Needed: 60 a year of the part that turns a gearmotor's rotation into the arm swing of an outdoor figure.

- It is fixed for good to a steel hub on the motor's shaft. The hub offers a spigot 20 mm across and 8 mm long, above a 28 mm shoulder.
- It drives one end of a link. The other end moves a 95 mm lever, which must rock at least 12° to each side but stay short of stops at 15°.
- The link's ball joint is clamped by an M8 × 25 screw, over 15 mm of ball and spacer.
- The link pulls with at most 320 N, 9 mm above the part's face.
- It turns one way, at 20 rpm.

The swing sets the throw: 95 × sin 12° = 19.8 mm. I take 20 mm, which gives 12.2° and stays clear of the stops.

With so short a throw the part is almost a disc. It is laser-cut from 8 mm S235, as thick as the spigot is long. A 34 mm eye surrounds a 20.3 mm bore, and a 22 mm wide nose carries the screw. About 5.8 mm of steel is left between bore and screw hole.

The hole is tapped M8 through the full 8 mm. The screw has 10 mm to spare below the spacer, so it fills the thread. The plate is welded to the hub first, then tapped and zinc-plated, so weld heat and spatter can't spoil the thread.

The part in FreeCAD (millimetres):

```python
"""Arm crank."""

import math
import FreeCAD as App
import Part
from FreeCAD import Vector

THICK = 8
SLIP = 0.3  # play of a tube or hub in the laser-cut hole that it is welded into
CRANK_SPIGOT = 20
CRANK = 20


def lever(length, width, eye, thickness, tip, bore):
    """A flat arm along x: an eye at the origin with a round bore, and at its tip a hole."""
    r = width / 2
    x = math.sqrt((eye / 2) ** 2 - r ** 2)  # where the arm's sides meet the eye
    outline = Part.Wire([
        Part.Arc(Vector(x, r, 0), Vector(-eye / 2, 0, 0), Vector(x, -r, 0)).toShape(),
        Part.LineSegment(Vector(x, -r, 0), Vector(length, -r, 0)).toShape(),
        Part.Arc(Vector(length, -r, 0), Vector(length + r, 0, 0), Vector(length, r, 0)).toShape(),
        Part.LineSegment(Vector(length, r, 0), Vector(x, r, 0)).toShape(),
    ])
    arm = Part.Face(outline).extrude(Vector(0, 0, thickness))
    arm = arm.cut(Part.makeCylinder(bore / 2, thickness))
    return arm.cut(Part.makeCylinder(tip / 2, thickness, Vector(length, 0, 0)))


result = lever(CRANK, 22, 34, THICK, 8, bore=CRANK_SPIGOT + SLIP)
Part.show(result)
```
